- Ties the two side plates of a robot gripper together and carries its gear motor.
- Datum: the motor's mounting face on the worm axis; z toward the fingers, x across the side plates.
- Side plates: inner faces at x = ±12. Each has two countersunk M3 screws at y = ±19, z = 3.
- Motor, behind the datum: pilot Ø13 × 2, four M3 threads on Ø21 at 45°.
- A Ø12 thrust bearing stands on the motor's pilot, from z = 2 to 6; its upper washer turns with the worm.
- Two toothed sectors, 5 mm thick and centred on x = 0, swing about axes at y = ±35, z = 24, with a tip radius of 28.7. They pass through this part's plane.
- Load: the worm can push the motor away from the part with up to 250 N; motor torque 0.24 N m.
- Enclosed, dry. One per gripper, 600 a year.

The sectors decide the shape. At z = 6 their tips come within about 12.6 mm of the worm axis, so a closed plate would block them. I cut two slots, 6.4 mm wide and open at the ends, starting 8.7 mm from the axis. They leave 0.7 mm beside each sector and 2.2 mm of metal to the centre hole.

The plate is 24 × 45 × 6 mm, milled from 6061-T6 and anodised. Its 24 mm width sets the distance between the side plates. Four M3 threads, 6 mm deep, enter from those sides and end short of the slots.

The Ø13 hole centres the motor and gives the thrust bearing its room. The motor's screws are countersunk from the fingers' side, so nothing stands up under the moving parts. They share the worm's 250 N, about 63 N each.

The part in FreeCAD (millimetres):

```python
"""Motor bridge."""

import math
import FreeCAD as App
import Part
from FreeCAD import Vector

FRAME_GAP = 24
BRIDGE_T = 6
BRIDGE_SCREW_Y = 19
MOTOR_SCREW_R = 10.5
BRIDGE_SLOT = 6.4
BRIDGE_SLOT_END = 8.7
GEAR_MOTOR_PILOT = 13
PITCH = {2: 0.4, 2.5: 0.45, 3: 0.5, 4: 0.7, 6: 1, 8: 1}
CLEARANCE = {2: 2.4, 2.5: 2.9, 3: 3.4, 4: 4.5, 5: 5.5, 6: 6.6}
SUNK_HEAD = 2.24


def polar(r, angle):
    return r * math.cos(math.radians(angle)), r * math.sin(math.radians(angle))


def turned(corners):
    """A turned profile (r, z)."""
    points = [Vector(r, 0, z) for r, z in corners]
    section = Part.Face(Part.makePolygon(points + points[:1]))
    return section.revolve(Vector(0, 0, 0), Vector(0, 0, 1), 360)


def sunk(places, screw, depth):
    """Holes that enter against the z of their places."""
    r, head, end = CLEARANCE[screw] / 2, SUNK_HEAD * screw / 2, -depth - 0.4
    tool = turned([(0, 0.2), (head + 0.2, 0.2), (r, r - head), (r, end), (0, end)])
    return [tool.transformed(p.toMatrix()) for p in places]


def tapped(places, screw, thread):
    r, end = (screw - PITCH[screw]) / 2, -thread - 2 * PITCH[screw]
    tool = turned([(0, 0.2), (screw / 2, 0.2), (screw / 2, -thread), (r, -thread), (r, end), (0, end - 0.6 * r)])
    return [tool.transformed(p.toMatrix()) for p in places]


def bridge_threads(y):
    places = [
        App.Placement(Vector(end * FRAME_GAP / 2, side * y, BRIDGE_T / 2), App.Rotation(Vector(0, 1, 0), end * 90))
        for end in (1, -1)
        for side in (1, -1)
    ]
    return tapped(places, 3, 6)


def motor_screws(z):
    return [App.Placement(Vector(*polar(MOTOR_SCREW_R, a), z), App.Rotation()) for a in (45, 135, 225, 315)]


def bridge_slots():
    r, z = BRIDGE_SLOT / 2, -BRIDGE_T
    y = BRIDGE_SLOT_END + r
    a, b, c = Vector(-r, y, z), Vector(0, BRIDGE_SLOT_END, z), Vector(r, y, z)
    arc = Part.Arc(a, b, c).toShape()
    sides = Part.makePolygon([c, Vector(r, y + 20, z), Vector(-r, y + 20, z), a])
    slot = Part.Face(Part.Wire([arc] + sides.Edges)).extrude(Vector(0, 0, 3 * BRIDGE_T))
    return [slot, slot.rotated(Vector(0, 0, 0), Vector(0, 0, 1), 180)]


width = 2 * BRIDGE_SCREW_Y + 7
bridge = Part.makeBox(FRAME_GAP, width, BRIDGE_T, Vector(-FRAME_GAP / 2, -width / 2, 0))
bridge = bridge.cut(Part.makeCylinder(GEAR_MOTOR_PILOT / 2, BRIDGE_T + 2, Vector(0, 0, -1)))
for slot in bridge_slots():
    bridge = bridge.cut(slot)
for hole in bridge_threads(BRIDGE_SCREW_Y) + sunk(motor_screws(BRIDGE_T), 3, BRIDGE_T):
    bridge = bridge.cut(hole)

result = bridge
Part.show(result)
```
